We need a carrier for the laser scanner in a reception robot. The scanner weighs 170 g and stands upright in a 74 mm hole of the base's deck plate, its foot level with the deck's underside. It has to come out downward for service, without lifting the body off.

Measured from the scanner's axis: the deck offers four M4 threads from below at (±20, ±44). The scanner's foot is 72 mm round, with four M3 threads in its base on a 60 mm circle, at 45 degrees to the axes. Its socket, 10 x 8 mm, sticks out 5 mm below the centre. The scan must stay level. Dry indoor use, light vibration from the wheels. 1,500 a year.

The plate spans the deck's hole from below, so four screws release scanner and plate together, downward. The load is under 2 N, so 1.9 mm 5052-H32 sheet is enough, laser cut and left flat: a bend could only tilt the scan.

It is 60 x 104 mm with 8 mm corners. The length puts 8 mm of metal beyond the M4 holes' centres, and the width nearly 9 mm beyond the M3 ones. It may be narrower than the foot, because the foot rests on the strip between its screws. The M4 holes are 4.5 and the M3 holes 3.4. An 18 mm hole in the middle passes the socket, whose diagonal is 12.8 mm, with room for the plug.

CAD program (build123d, mm):

```python
"""Lidar plate."""

import math
from build123d import *

def sin(degrees):
    return math.sin(math.radians(degrees))


def cos(degrees):
    return math.cos(math.radians(degrees))


SIDES = (1, -1)
SHEET = 1.9
CLEAR = {2.2: 2.6, 2.9: 3.4, 3: 3.4, 3.5: 4, 4: 4.5, 5: 5.5}  # clearance holes by screw size
LIDAR_PCD = 60
LIDAR_PLATE, LIDAR_BOLTS = (60, 104), [(s * 20, e * 44) for s in SIDES for e in SIDES]


def circle_of(pcd):
    return [(pcd / 2 * cos(a), pcd / 2 * sin(a)) for a in (45, 135, 225, 315)]


def holes(*patterns):
    """Faces for lists of holes: (places, diameter), ..."""
    return [Face(Wire.make_circle(diameter / 2)).moved(Pos(*place)) for places, diameter in patterns for place in places]


with BuildPart() as plate:
    with BuildSketch():
        RectangleRounded(*LIDAR_PLATE, 8)
        add(holes((LIDAR_BOLTS, CLEAR[4]), (circle_of(LIDAR_PCD), CLEAR[3]), ([(0, 0)], 18)), mode=Mode.SUBTRACT)
    extrude(amount=SHEET)

result = plate.part
```
